Design a robot's forearm, 300 a year. The datum is the reducer's output face; x runs forward on its axis.

- Reducer: output Ø113, twelve M5 threads on Ø100 in four groups of three, and on the same circle a 4 mm pin, whose 3 mm shank is pressed into the forearm. Behind the forearm there is no access to the screws.
- Wrist: axis across at x = 585, body 76 wide and 47 in radius, with a Ø93 nose that begins 52 from the axis, reaches 100 and goes on slimmer to 139, swinging ±120°. On each side a Ø72 spigot enters, with its Ø93 flange bearing 53 from mid-plane; six M5 on Ø82.
- Two 60 mm square motors, up to 137 long, lie across the arm on opposite sides, 340 and 222.5 behind the wrist axis. Their 70 × 88 plates bear 52 from mid-plane, on four M4 at 44 × 77, and slide 3 each way.
- Belt covers bear 67 from mid-plane.
- Four cables run along the axis, from a sleeve in the reducer whose Ø66 flange, 3 thick, is held between reducer and forearm.

A hard stop puts 2.2 kN m on the datum face, and 1.7 at x = 150. Every gram loads the joints behind.

Low mass and a hollow, branching shape point to sand-cast aluminium A356, with one core for the inside and one for the fork.

The neck is a tube, 74 mm outside at its narrowest over a 60 mm cored bore for the cables. Alone it would bear 1.7 kN m / 22,600 mm³ = 75 MPa. Four ribs, 25 mm wide, bring that under 60 and spread into the rear flange.

Further forward the motors need openings from side to side, which would cut the beam in two. So 7 mm side walls stay under the covers, with one window for each motor. Where a wall is milled for a motor plate, ledges 13 mm thick back it and hold the M4 threads.

Both fork cheeks are bored in one pass, so that the wrist's two supports share an axis. The rear screws go in from the front, through a 16 mm grip. Their head seats are milled from the sides, as no spot facer reaches past the fork.

The model, in build123d:

```python
"""Forearm. Here x runs to the rear, and the reducer's output face, the brief's datum, lies at x = -205."""

import math
from collections import namedtuple
from functools import cache
from build123d import *

X, Y, Z, ORIGIN = Vector(1, 0, 0), Vector(0, 1, 0), Vector(0, 0, 1), Vector(0, 0, 0)
FOREARM = 790
J5 = Vector(-FOREARM, 0, 0)  # in the forearm
DRAFT = 1.5
STOCK = 3
LEAD_IN = 0.6
PITCH = {3: 0.5, 4: 0.7, 5: 0.8, 6: 1, 8: 1.25, 10: 1.5, 12: 1.75, 16: 2}
CLEAR = {3: 3.4, 4: 4.5, 5: 5.5, 6: 6.6, 8: 9, 10: 11, 12: 13.5, 16: 18}
TAP_DRILL = {3: 2.5, 4: 3.3, 5: 4.2, 6: 5, 8: 6.8, 10: 8.5, 12: 10.2, 16: 14}
SINK = {3: 6.5, 4: 8, 5: 10, 6: 11, 8: 15, 10: 18, 12: 20}
DRILL_POINT, JIG_POINT = 140, 118
LARGEST_BORED, MILLED_OVER = 100, 0.04  # larger seats are milled, and aimed at the middle of H8
Wave = namedtuple("Wave", "flange body output boss front seat length circle screw out_circle out_screw out_depth dowel_circle")
WAVE_32 = Wave(142, 115, 113, 14, 20, 32, 55, 132, 5, 100, 5, 10, 100)  # the hollow-shaft unit, from the output face inward
WAVE_20 = Wave(93, 72, 46, 6, 25, 32, 32, 82, 5, 32, 6, 9, 39)
WRIST_DOWEL = 4
SHANK = {10: (8, 0.02), 8: (6, 0.015), 4: (3, 0.01)}
SCALE_L = 20
SCALE_W = 8
SCALE_SUNK = 0.8
J5_CENTRES = 340
J6_CENTRES = 222.5
Seat = namedtuple("Seat", "note way floor d depth fit inner", defaults=(False, 0))  # round pocket or ring face
Pocket = namedtuple("Pocket", "note way floor w h r depth")
Skim = namedtuple("Skim", "note way floor w h depth")  # a face that is open all round
Holes = namedtuple("Holes", "note way mouths d depth tapped through sink jig cone reamed", defaults=(False, True, 0, False, 0, False))  # sink: (screw, depth) of a counterbore; cone: across a countersink


def tapped(note, way, mouths, size, depth, through=False, jig=False):
    return Holes(note, way, mouths, size, depth, True, through, 0, jig)


def reamed(note, way, mouths, size, depth, through=False, jig=False):
    return Holes(note, way, mouths, size, depth, through=through, jig=jig, reamed=True)


def dowel_hole(way, mouths, size, jig=False):
    return reamed("dowel", way, mouths, SHANK[size][0], size + 1, jig=jig)


def facing(way, at=ORIGIN):
    """The plane at a point whose z looks along way."""
    across = Y if abs(way.X) > 0.7 else X
    return Plane(at, x_dir=across - way * across.dot(way), z_dir=way)


def stand(way, at=ORIGIN, turn=0):
    return facing(way, at).location * Rot(0, 0, turn)


def polar(r, angle, z=0):
    return Vector(r * math.cos(math.radians(angle)), r * math.sin(math.radians(angle)), z)


def evenly(count, first=0):
    return [first + k * 360 / count for k in range(count)]


def grouped(count, first, spread):
    return [a + s for a in evenly(count, first) for s in (-spread, 0, spread)]


def circle(place, d, angles, z=0):
    """The points of a bolt circle about a place's z."""
    return [(place * Pos(polar(d / 2, a, z))).position for a in angles]


def grid(way, at, w, h):
    return [facing(way, at).from_local_coords((u * w / 2, v * h / 2, 0)) for u, v in ((1, 1), (-1, 1), (-1, -1), (1, -1))]


def corners(points):
    """The corner circles (x, y, radius; negative where hollow) of an anticlockwise polygon of (x, y, radius)."""
    circles = []
    for a, b, c in zip(points[-1:] + points[:-1], points, points[1:] + points[:1]):
        p, r = Vector(b[:2]), b[2] if len(b) > 2 else 0
        u, v = (Vector(a[:2]) - p).normalized(), (Vector(c[:2]) - p).normalized()
        centre = p + (u + v).normalized() * r / math.sin(math.radians(u.get_angle(v)) / 2) if r else p
        circles.append((centre.X, centre.Y, r if v.cross(u).Z > 0 else -r))
    return circles


def box(x0, x1, y0, y1, r):
    return corners([(x0, y0, r), (x1, y0, r), (x1, y1, r), (x0, y1, r)])


def runs(circles, inset=0):
    """The straight runs (from, to, outward normal) of a cord laid anticlockwise round circles."""
    found = []
    for a, b in zip(circles, circles[1:] + circles[:1]):
        p, q = Vector(a[:2]), Vector(b[:2])
        angle = math.atan2(q.Y - p.Y, q.X - p.X) - math.acos((a[2] - b[2]) / (q - p).length)
        out = Vector(math.cos(angle), math.sin(angle))
        found.append((p + out * (a[2] - inset), q + out * (b[2] - inset), out))
    return found


def outline(circles, inset=0):
    lines, edges = runs(circles, inset), []
    for (p, q, out), (after, _, _) in zip(lines, lines[1:] + lines[:1]):
        edges.append(Edge.make_line(p, q))
        if (after - q).length > 1e-6:
            edges.append(Edge.make_tangent_arc(q, Z.cross(out), after))
    return Wire(edges)


def prism(circles, plane, low, high, inset=0):
    return Solid.extrude(plane.offset(low) * Face(outline(circles, inset)), plane.z_dir * (high - low))


def slab(circles, plane, low, high, rounds=(0, 0), parting=0, inset=0):
    """An outline raised from low to high, drafted away from the parting, with its end edges rounded."""
    levels = sorted({low, high, min(max(parting, low), high)})
    widest = min(abs(h - parting) for h in levels)
    solid = Solid.make_loft([plane.offset(h) * outline(circles, inset + (abs(h - parting) - widest) * math.tan(math.radians(DRAFT))) for h in levels], ruled=True)
    for r, end in zip(rounds, (0, -1)):
        if r:
            solid = solid.fillet(r, solid.faces().sort_by(Axis(plane.origin, plane.z_dir))[end].edges())
    return solid


def spun(profile, way=Z, at=ORIGIN):
    """A solid of revolution from (radius, height, corner radius) points."""
    area = sum(a[0] * b[1] - b[0] * a[1] for a, b in zip(profile, profile[1:] + profile[:1]))
    section = Plane.XZ * Face(outline(corners(profile if area > 0 else profile[::-1])))
    return facing(way, at) * Solid.revolve(section, 360, Axis.Z)


def rod(d, low, high, way=Z, at=ORIGIN, bore=0):
    return spun([(bore / 2, low), (d / 2, low), (d / 2, high), (bore / 2, high)], way, at)


def boss(d, low, high, way, at, r=2):
    """A round pad with draft and a rounded rim."""
    return spun([(0, low), (d / 2 + (high - low) * math.tan(math.radians(2 * DRAFT)), low), (d / 2, high, r), (0, high)], way, at)


def gable(way, at, pull, angle=DRAFT, reach=400):
    """The room beyond a face that stands square to the parting: two slopes that meet in a ridge at the point, for draft."""
    drop = reach * math.tan(math.radians(angle))
    return prism(corners([(0, 0), (-drop, -reach), (reach, -reach), (reach, reach), (-drop, reach)]), Plane(at, x_dir=way, z_dir=way.cross(pull)), -reach, reach)


def hole_profile(f):
    point = lambda d: d / 2 / math.tan(math.radians((JIG_POINT if f.jig else DRILL_POINT) / 2))
    top = [(0, 0.5), (SINK[f.sink[0]] / 2, 0.5), (SINK[f.sink[0]] / 2, -f.sink[1]), (f.d / 2, -f.sink[1])] if f.sink else [(0, 0.5), (f.d / 2, 0.5)]
    if f.cone:
        top = [(0, 0), (f.cone / 2, 0), (f.d / 2, (f.d - f.cone) / 2)]
    if f.tapped:
        core, deep = TAP_DRILL[f.d], drilled_depth(f)
        return top + [(f.d / 2, -tapped_depth(f)), (core / 2, -tapped_depth(f)), (core / 2, -deep), (0, -deep - point(core))]
    return top + [(f.d / 2, -drilled_depth(f)), (0, -drilled_depth(f) - point(f.d))]


def tapped_depth(f):
    return f.depth + 2 * PITCH[f.d] * f.through


def drilled_depth(f):
    return tapped_depth(f) + 2.5 * PITCH[f.d] if f.tapped else f.depth + 0.5 * f.through + 1.5 * f.reamed


def seat_radius(f):
    return (f.d + MILLED_OVER * (f.fit and f.d > LARGEST_BORED)) / 2


def machine(features):
    """Cuts seats, pockets, faces and holes out of the part that is being built."""
    for f in features:
        if isinstance(f, Seat):
            r = seat_radius(f)
            mouth = [(r, f.depth - LEAD_IN), (r + LEAD_IN, f.depth)] if f.fit else [(r, f.depth)]
            tools = [spun([(f.inner / 2, 0), (r, 0), *mouth, (f.inner / 2, f.depth)], f.way, f.floor)]
        elif isinstance(f, Holes):
            tools = [spun(hole_profile(f), f.way, p) for p in f.mouths]
        else:
            tools = [prism(box(-f.w / 2, f.w / 2, -f.h / 2, f.h / 2, getattr(f, "r", 0)), facing(f.way, f.floor), 0, f.depth)]
        add(tools, mode=Mode.SUBTRACT)


SIDE = Plane.XZ  # x to the rear, y up, z toward -Y
END = Plane.YZ
J4_OUTPUT_X = -205
J5_OUTPUT_Y = 28
J4_OUTPUT = stand(X, X * J4_OUTPUT_X)
SIX = evenly(6, 30)
J4_GROUPS = grouped(4, 45, 18)
J4_R = 74.5
FORE_R, FORE_HALF, FORE_REAR, FORE_WALL = 56, 67, -421, 6
FLANGE_FRONT, FLANGE_REAR, NECK_R, NECK_BORE, RIB_W = -222, -196, 38, 60, 25
FORK_HALF, FORK_END, CHEEK_BOSS_Y, CHEEK_BOSS_R, OPENING = 48.5, -690, 39.5, 48, 44
COVER_SCREW_Z, COVER_SCREW_XS = 50.5, [-762] + [FORE_REAR - 91.5 * k for k in range(4)]
COVER_SCREWS = [(x, s * COVER_SCREW_Z) for x in COVER_SCREW_XS for s in (1, -1)] + [(-FOREARM - COVER_SCREW_Z, 0), (FORE_REAR + COVER_SCREW_Z, 0)]
LEDGE_Y = 52
LEDGE_Z = 33
PLATE_SIZE = (70, 88)
PLATE_SCREWS = (44, 77)
SLIDE = 3
WRIST_MOTORS = [(-Y, J5 + Vector(J5_CENTRES, -LEDGE_Y, 0)), (Y, J5 + Vector(J6_CENTRES, LEDGE_Y, 0))]
LIP_Y = J5_OUTPUT_Y + WAVE_20.front
SIDE_WALL, J6_WINDOW, J5_WINDOW_FRONT, WINDOW_HALF = (51, 58), (-609, -521), -491, 40
LEDGE_L, LEDGE_T, LEDGE_TAPER = 124, 13, 25
MOTOR_BAY_END = FORE_REAR + 39  # the wall thickens toward the neck, whose ribs end on it
J4_GRIP = 16
J4_OUTPUT_HOLES = Holes("output screws", X, circle(J4_OUTPUT, WAVE_32.out_circle, J4_GROUPS), CLEAR[5], J4_GRIP + 2, jig=True)
J4_DOWEL = dowel_hole(X, circle(J4_OUTPUT, WAVE_32.dowel_circle, [0]), WRIST_DOWEL, True)
HEAD_SEATS = [Pocket("seat of an output screw", way, p - X * (J4_GRIP + 5.5) - way * 4.5, 11, 19, 5.2, J4_R - abs(p.Y)) for p in J4_OUTPUT_HOLES.mouths for way in [Y * math.copysign(1, p.Y)]]
FOREARM_SCALE, WITNESS_W = Vector(FLANGE_REAR - 4.5, J4_R - SCALE_SUNK, 0), 6
COVER_HOLES = [tapped("cover", way, [Vector(x, 0, z) + way * FORE_HALF for x, z in COVER_SCREWS], 4, 8) for way in (-Y, Y)]
CHEEK_HOLES = [tapped("reducer or bearing cap", way, circle(stand(way, J5), WAVE_20.circle, SIX, LIP_Y), 5, 9) for way in (-Y, Y)]
LEDGE_HOLES = [tapped("motor plate", way, grid(way, at, *PLATE_SCREWS), 4, 8) for way, at in WRIST_MOTORS]
SLEEVE_FLANGE, SLEEVE_T = 66, 3
CHEEK_BORES = [Seat("cheek bore", way, J5 + way * (CHEEK_BOSS_Y - 1), WAVE_20.body, LIP_Y - CHEEK_BOSS_Y + 1, True) for way in (-Y, Y)]  # bored in line
FOREARM_CUTS = [
    *[f for way, at in WRIST_MOTORS for f in (
        Skim("cover face", way, X * (FORE_REAR - FOREARM) / 2 + way * FORE_HALF, FOREARM + FORE_REAR + 2 * FORE_R + 6, 2 * FORE_R + 6, 6),
        Seat("cheek recess", way, J5 + way * LIP_Y, WAVE_20.flange + 1, FORE_HALF - LIP_Y),
        Pocket("motor ledges", way, at, PLATE_SIZE[0] + 2 * SLIDE + 2, PLATE_SIZE[1] + 1, 5.5, FORE_HALF - LEDGE_Y),
        Pocket("J5 witness groove", way, J5 - X * (FORE_R + 3) + way * (FORK_HALF - 1), 8, WITNESS_W, 2.6, FORE_HALF - FORK_HALF + 1))],
    *CHEEK_BORES, *HEAD_SEATS, Pocket("flat for the zero scale", Y, FOREARM_SCALE, SCALE_W + 4, SCALE_L + 6, 4.2, 2),
    *COVER_HOLES, *CHEEK_HOLES, *LEDGE_HOLES,
    Skim("flange face", X, X * FLANGE_REAR, 2 * J4_R + 8, 2 * J4_R + 8, 8),
    Seat("reducer output", X, X * J4_OUTPUT_X, WAVE_32.output, FLANGE_REAR - J4_OUTPUT_X, True),
    Seat("cable sleeve", X, X * (J4_OUTPUT_X - SLEEVE_T), SLEEVE_FLANGE + 0.2, SLEEVE_T), J4_OUTPUT_HOLES, J4_DOWEL]
FORE_OUTLINE = [(-FOREARM, 0, FORE_R), (FORE_REAR, 0, FORE_R)]


@cache
def forearm_body():
    wide = FORE_HALF + STOCK - 1
    with BuildPart() as body:
        add(prism(FORE_OUTLINE, SIDE, -80, 80))
        add(prism(corners([(wide + 1.6, 0), (wide, 60), (-wide, 60), (-wide - 1.6, 0), (-wide, -60), (wide, -60)]), END, -900, 0), mode=Mode.INTERSECT)
        add(spun([(0, FORE_REAR), (NECK_R + 10, FORE_REAR + 10), (NECK_R - 1, FORE_REAR + 66, 40), (NECK_R + 2, FLANGE_FRONT - 2, 4), (J4_R, FLANGE_FRONT + 2.5, 4), (J4_R, FLANGE_REAR + 6), (0, FLANGE_REAR + 6)], X))
        add(gable(X, X * (FLANGE_REAR + STOCK + 1), Z), mode=Mode.SUBTRACT)
        rib = [(FORE_REAR + 20, 47, 9), (FORE_REAR + 75, 42, 150), (-290, 47, 200), (FLANGE_FRONT + 14, 65, 9)]
        rib = corners([(x, -r, c) for x, r, c in rib] + rib[::-1])
        add(slab(rib, Plane.XY, -RIB_W / 2, RIB_W / 2, (7, 7)))
        upright = prism(rib, SIDE, -RIB_W / 2 - 2, RIB_W / 2 + 2) & prism(corners([(RIB_W / 2 + 1.5, 0), (RIB_W / 2 - 0.5, 70), (0.5 - RIB_W / 2, 70), (-RIB_W / 2 - 1.5, 0), (0.5 - RIB_W / 2, -70), (RIB_W / 2 - 0.5, -70)]), END, -500, 0)
        add(upright.fillet(4, [e for e in upright.edges() if abs(e.center().Z) > 40 and abs(e.center().Y) > 10 and e.length > 12]))
    return body.part


@cache
def forearm_cores():
    front = FORK_END + FORE_WALL + 1
    with BuildPart() as room:
        bay = corners([(front, -FORE_R + FORE_WALL, 8), (MOTOR_BAY_END, -FORE_R + FORE_WALL, 49), (MOTOR_BAY_END, FORE_R - FORE_WALL, 49), (front, FORE_R - FORE_WALL, 8)])
        add(slab(bay, SIDE, -SIDE_WALL[0], SIDE_WALL[0], (5, 5)))
        recess = [(front + 12, OPENING - 8, 8), (front + 12, 8 - OPENING, 8), (FORE_REAR, 0, OPENING)]
        add([slab(recess, facing(way), SIDE_WALL[1], FORE_HALF + 30, (3, 0), FORE_HALF + 30, -1) for way in (Y, -Y)])
        crest, foot = LEDGE_L / 2, LEDGE_L / 2 + LEDGE_TAPER
        ledge = corners([(-crest, LEDGE_Z - 2, 10), (crest, LEDGE_Z - 2, 10), (foot, FORE_R, 4), (foot, 70, 4), (-foot, 70, 4), (-foot, FORE_R, 4)])
        add([slab(ledge, Plane(stand(way, at, turn)), -LEDGE_T, STOCK, (3, 0), STOCK) for way, at in WRIST_MOTORS for turn in (0, 180)], mode=Mode.SUBTRACT)
        for side, j5, j6 in (((0, FORE_HALF), LEDGE_Z, WINDOW_HALF), ((-FORE_HALF, 0), WINDOW_HALF, LEDGE_Z)):
            windows = [box(*J6_WINDOW, -j6, j6, 10), [(J5_WINDOW_FRONT + 10, j5 - 10, 10), (J5_WINDOW_FRONT + 10, 10 - j5, 10), (FORE_REAR + WINDOW_HALF - j5, 0, j5)]]
            add([slab(window, SIDE, *side, inset=-1.5) for window in windows])
        add(spun([(0, FORE_REAR), (NECK_BORE / 2, FORE_REAR), (NECK_BORE / 2, FLANGE_FRONT - 10), (NECK_BORE / 2 - 3, FLANGE_FRONT + 4), (NECK_BORE / 2 - 3, FLANGE_REAR + 40), (0, FLANGE_REAR + 40)], X))
    with BuildPart() as fork:
        add(slab(box(-FOREARM - FORE_R - 25, FORK_END, -FORK_HALF, FORK_HALF, 16), Plane.XY, -FORE_R - 20, FORE_R + 20, inset=-1.5))
        add([boss(2 * CHEEK_BOSS_R - 1, -FORK_HALF - 4, -CHEEK_BOSS_Y, way, J5) for way in (Y, -Y)], mode=Mode.SUBTRACT)
        add(rod(WAVE_20.body - 2 * STOCK, -FORE_HALF - 30, FORE_HALF + 30, Y, J5))
    return [room.part, fork.part]


with BuildPart() as forearm:
    add(forearm_body())
    add(forearm_cores(), mode=Mode.SUBTRACT)
    machine(FOREARM_CUTS)

result = forearm.part
```
